Job: close the opening in the robot's floor and carry the battery and the charging receiver, so that both come out downward in one piece. Dimensions are in mm from the wheelbase's middle, x across and y forward.

The opening is 312 wide and 336 long, centred at y 39. The floor's underside is 70 above the road, with M6 nuts at x ±170, y -100, 50 and 150. The battery case stands on four posts with M8 threads at x ±136, y 50 and 150. The receiver is centred at y -70; its face, 116 x 96, must look down at the charging pad with no metal in between, and M5 screws hold it 68 to each side and 36 ahead and behind. An M6 earth stud belongs at (-120, -40).

The load is 8 kg, with 3 g over kerbs. It must be impossible to fit the wrong way round. We build 40 robots a year, one plate each.

A flat plate is enough: 3 mm 5052-H32, laser cut with all its holes and powder coated. At 3 g the load is 235 N. Nearly all of it is the battery, whose posts stand in line with the front two rows of screws, so these four carry about 60 N each, which is little for an M6.

The plate is 362 x 360, so it laps the opening by 25 at the sides, where the screws are, and by 12 at front and rear. The screw rows are unevenly spaced, and turned half round the holes no longer meet the nuts.

The receiver looks through a window of 118 x 98, 1 mm clear all round, because metal under its face would block the charging field. Its screws go into M5 clinch nuts, since they are tightened from above before the plate is raised.

The posts are screwed on from below through 9 mm holes. The paint is masked round these holes and round the earth stud, so that battery case and plate are bonded.

The part in FreeCAD (millimetres):

```python
"""Belly plate. Carries the battery and the charge receiver, which come out downward with it."""

import FreeCAD as App
import Part
from FreeCAD import Vector

HULL_T = 3
EARTH_STUDS = {"tail": (-100, -285), "bow": (160, 260), "floor": (-195, -10), "belly": (-120, -40)}  # each in a spot of 20 that is masked from the paint
STUD_D = 6
RECEIVER_Y = -70
RECEIVER_FACE = (116, 96, 7)  # through the belly plate
BELLY_Y = 39
BELLY_OPENING = (312, 336)
BELLY_LAP = (25, 12)
BELLY_SCREWS_Y = (-100, 50, 150)  # uneven, so that the plate fits one way only
BATTERY = dict(at=(0, 100, 165), ears=(136, 50))
CLINCH_HOLE = {4: 5.4, 5: 6.4, 6: 8.7}


def corners(x, y, at=(0, 0)):
    return [(at[0] + i * x, at[1] + j * y) for i in (-1, 1) for j in (-1, 1)]


def window(x, y, w, h, radius):
    box = Part.makeBox(w, h, HULL_T, Vector(x - w / 2, y - h / 2, 0))
    upright = [e for e in box.Edges if e.BoundBox.ZLength > HULL_T / 2]
    return box.makeFillet(radius, upright)


BELLY_SCREWS = [(s * (BELLY_OPENING[0] / 2 + 14), y) for s in (-1, 1) for y in BELLY_SCREWS_Y]
RECEIVER_SCREWS = corners(68, 36)


def shifted(points, x, y):
    return [(u + x, v + y) for u, v in points]


def pierce(piece, points, d):
    """Cuts round holes through the piece in hand."""
    return piece.cut([Part.makeCylinder(d / 2, HULL_T + 2, Vector(x, y, -1)) for x, y in points])


part = window(0, BELLY_Y, *[size + 2 * lap for size, lap in zip(BELLY_OPENING, BELLY_LAP)], 15)
part = pierce(part, BELLY_SCREWS, 7.5)
part = pierce(part, [EARTH_STUDS["belly"]], STUD_D)
part = pierce(part, corners(*BATTERY["ears"], BATTERY["at"]), 9)
part = pierce(part, shifted(RECEIVER_SCREWS, 0, RECEIVER_Y), CLINCH_HOLE[5])
part = part.cut(window(0, RECEIVER_Y, RECEIVER_FACE[0] + 2, RECEIVER_FACE[1] + 2, 13))

result = part
Part.show(result)
```
